A toy frog's hand turns at the wrist from -50 to 140 degrees and must stay where a child sets it. Take the wrist axis and the arm's middle plane as datum. The arm ends in an eye 3.2 mm wide and 4.2 mm across, with a 2.12 mm bore. Just above the eye the arm is 3.85 mm thick; at -50 degrees the back of the hand is turned up toward it, with 69 degrees left between hand and arm. A rubber ring of 2 mm bore and 1 mm cord lies on each side of the eye and should be squeezed by a fifth. This piece makes one side of the red wrist. A cap on the other side closes it, with a 2.08 mm socket that ends 3.7 mm from the middle plane. Knuckle and cap together hold the hand, whose face stands 3.5 mm from the axis with a slot 7.08 × 1.48 mm and 3.4 mm deep. The hand weighs about a gram. 200,000 a year.

The eye is closed, so the axle has to enter from one side. I make it part of this piece: a 2 mm pin that passes through the eye and is cemented into the cap. Red ABS suits that joint and needs no paint.

The inner face of the round cheek lies 2.4 mm from the middle plane. The eye ends at 1.6, so the 1 mm ring is left 0.8 mm and is squeezed by a fifth. The cheek is 6.2 mm across, and its outer edge is bevelled.

Toward the hand, a bridge carries the red band half way across the wrist. It starts 2.5 mm from the axis and clears the eye by 0.4 mm. From it stands half of a tenon, 3.46 × 1.4 mm and 2.8 mm long. The hand's slot is 0.6 mm deeper, so the hand seats on the band and not on the tenon's end. The piece parts through the axis and the tenon without slides. For that its seam, a groove 0.12 mm deep in the cheek's end, runs the way the mould opens, square to the tenon's broad faces. In line with the arm at rest it would run 29 degrees off, and catch. I ask the cap's designer to turn the cap's seam likewise.

The bridge must also clear the arm above the eye. Left square, its inner edge on the back of the hand would meet the arm at about -45 degrees, and at -50 it would lie 0.2 mm inside it. So that edge is bevelled, 0.8 mm down the bridge's inner face and 0.4 mm into its thickness, which leaves a gap of 0.1 mm. The cap's half needs the same bevel, or the hand still stops at -45; I ask the cap's designer for that too.

The model, in FreeCAD:

```python
"""Wrist knuckle."""

import FreeCAD as App
import Part
from FreeCAD import Vector

SEAT_PLAY = 0.08
WRIST_RING = (2, 1)
SQUEEZE = 0.2
BRIDGE_BEVEL = (0.4, 0.8)  # into the bridge and down its inner face; clears the arm when the hand is turned up
KNUCKLE_R, KNUCKLE_HALF, WAIST_D, LOOP_HALF, LOOP_R = 3.1, 4.7, 2, 1.6, 2.1
KNUCKLE_BRIDGE, KNUCKLE_FLAT, KNUCKLE_SEAM = 2.5, 3.5, (0.3, 0.12)  # the red band across the wrist; the seam over its ends
CHEEK_Y, WAIST_END = LOOP_HALF + WRIST_RING[1] * (1 - SQUEEZE), 3.7  # the waist's end is glued in the cap
PALM, TENON = -1.7, (2.8, 3.5, 1.4)  # each half of the hand's tenon: length, width, height


def outline(*corners):
    """A flat face. Straight lines join the corners."""
    points = [Vector(*corner) for corner in corners]
    return Part.Face(Part.makePolygon(points + points[:1]))


def rib(at, size, z0, z1):
    """A block along z, centred at (x, y)."""
    return Part.makeBox(size[0], size[1], z1 - z0, Vector(at[0] - size[0] / 2, at[1] - size[1] / 2, z0))


def wrist_cheek(side, waist):
    """One red end of the wrist, with its half of the band and of the hand's tenon; waist is the part of its profile next to the axis."""
    length, width, height = TENON
    top, edge, (into, down) = -PALM, KNUCKLE_HALF - 0.4, BRIDGE_BEVEL
    rim = [(LOOP_R, CHEEK_Y), (KNUCKLE_R, 3), (KNUCKLE_R, edge), (KNUCKLE_R - 0.4, KNUCKLE_HALF - 0.1), (0, KNUCKLE_HALF)]
    band = [(-KNUCKLE_FLAT, SEAT_PLAY / 2), (-KNUCKLE_BRIDGE, SEAT_PLAY / 2), (-KNUCKLE_BRIDGE, CHEEK_Y + 0.1), (-1.2, CHEEK_Y + 0.1), (-1.2, edge - 0.1), (-KNUCKLE_FLAT, edge - 0.1)]
    profile = outline(*((r, side * at) for r, at in waist + rim))
    cheek = profile.revolve(Vector(0, 0, 0), Vector(0, 1, 0), 360)
    cheek = cheek.fuse(outline(*((x, side * y, PALM) for x, y in band)).extrude(Vector(0, 0, top - PALM)))
    bevel = outline((-KNUCKLE_BRIDGE, 0, top - down), (-KNUCKLE_BRIDGE - into, 0, top), (1 - KNUCKLE_BRIDGE, 0, top + 1))  # from the side
    cheek = cheek.cut(bevel.extrude(Vector(0, side * (CHEEK_Y + 0.1), 0)))
    cheek = cheek.fuse(rib((-KNUCKLE_FLAT - length / 2, side * (width + SEAT_PLAY / 2) / 2), (length, width - SEAT_PLAY / 2), -height / 2, height / 2))
    cheek = cheek.cut(rib((0, side * KNUCKLE_HALF), (KNUCKLE_SEAM[0], 2 * KNUCKLE_SEAM[1]), -4, 4))  # runs the way the mould opens
    return cheek.removeSplitter()


r = WAIST_D / 2

result = wrist_cheek(-1, [(0, -WAIST_END), (r - 0.2, -WAIST_END), (r, 0.2 - WAIST_END), (r, CHEEK_Y)])
Part.show(result)
```
